A boat's steering ram tilts up to 10° each way on this pin, which joins its body to a post and carries up to 7,800 N across its axis. Measured from the body's side face, the pin enters a 14 mm reamed hole that is blind at 69 mm, and passes a 20 mm wide lug with a lined 14 mm bush between 28.5 and 48.5 mm; a 2 mm keeper plate lies on that face, held by a screw 13 mm from the pin's axis, and reaches toward the pin with a round cut-out of 5.2 mm radius. There is 11 mm of room in front of the face, and 15 mm straight out from the pin, until a valve's coil is taken off, the place is wet with salt water, a fitter must be able to draw the pin from that side years later, and 1,000 are needed a year.

The hole is blind, so nobody can drive this pin out from behind. Its outer end therefore has an M5 thread for a puller.

It is turned from stainless 316 against salt water and ground to 13.96 mm, which leaves 0.04 mm in the 14 mm bores. The body is aluminium, which corrodes against stainless steel in salt water and could then grip the pin, so the pin must go in with waterproof grease. Two shear planes of 153 mm² carry 7,800 N at 25 MPa. With the load spread over the lug and the supports at the edges of the body's 20.4 mm wide pocket, bending adds about 76 MPa.

The pin is 74.5 mm long: 68.5 mm sits in the hole, 0.5 mm short of its bottom, and 6 mm stands out. A groove of 10 mm diameter and 2.2 mm width lies at the body's face and takes the 2 mm keeper. It leaves 2.5 mm of metal round the M5 thread, and the keeper sees no thrust. The inner end has a 1 mm long chamfer to find the bush.

CAD program (CadQuery, mm):

```python
"""Pivot pin. z runs from its outer end into the hole; the body's side face lies at z = 6."""

from math import radians, tan
import cadquery as cq

PLAY = 0.04
M5 = (5, 0.8)
DRILL_POINT = 140
LEAD = 0.4
HALF_W = 38.5
PIN_D = 14
PIN_END_Y = 30
PIN_HEAD_L = 6
PIN_GROOVE_D = 10
KEEPER_T = 2


def point_length(d):
    return d / 2 / tan(radians(DRILL_POINT / 2))


def turn(points):
    """Revolves an outline of (radius, z) points, closed along the z axis."""
    ends = [(0, z) for r, z in (points[-1], points[0]) if r]
    return cq.Workplane("XZ").polyline([*points, *ends]).close().revolve(360, (0, 0), (0, 1))


def tapped(thread, engaged, lead=LEAD):
    """A blind thread for a screw that goes `engaged` deep."""
    d, pitch = thread
    depth = round(engaged + 1.5 * pitch + 0.05, 1)
    under = round(depth + 1.5 * pitch + 0.3, 1)
    drill_d = round(d - pitch, 1)
    return turn([
        (d / 2 + lead, 0),
        (d / 2, lead),
        (d / 2, depth),
        (drill_d / 2, depth),
        (drill_d / 2, under),
        (0, under + point_length(drill_d)),
    ])


PIN_L = PIN_HEAD_L + HALF_W + PIN_END_Y
PIN_OUTLINE = [(PIN_D / 2 - 0.5, 0), ((PIN_D - PLAY) / 2, 0.5), ((PIN_D - PLAY) / 2, PIN_L - 1), (PIN_D / 2 - 1, PIN_L)]

groove = (
    cq.Workplane("XY", origin=(0, 0, PIN_HEAD_L - KEEPER_T - 0.1))
    .circle((PIN_D + 1) / 2)
    .circle(PIN_GROOVE_D / 2)
    .extrude(KEEPER_T + 0.2)
)
puller_thread = tapped(M5, 8)

result = turn(PIN_OUTLINE).cut(groove).cut(puller_thread)
```
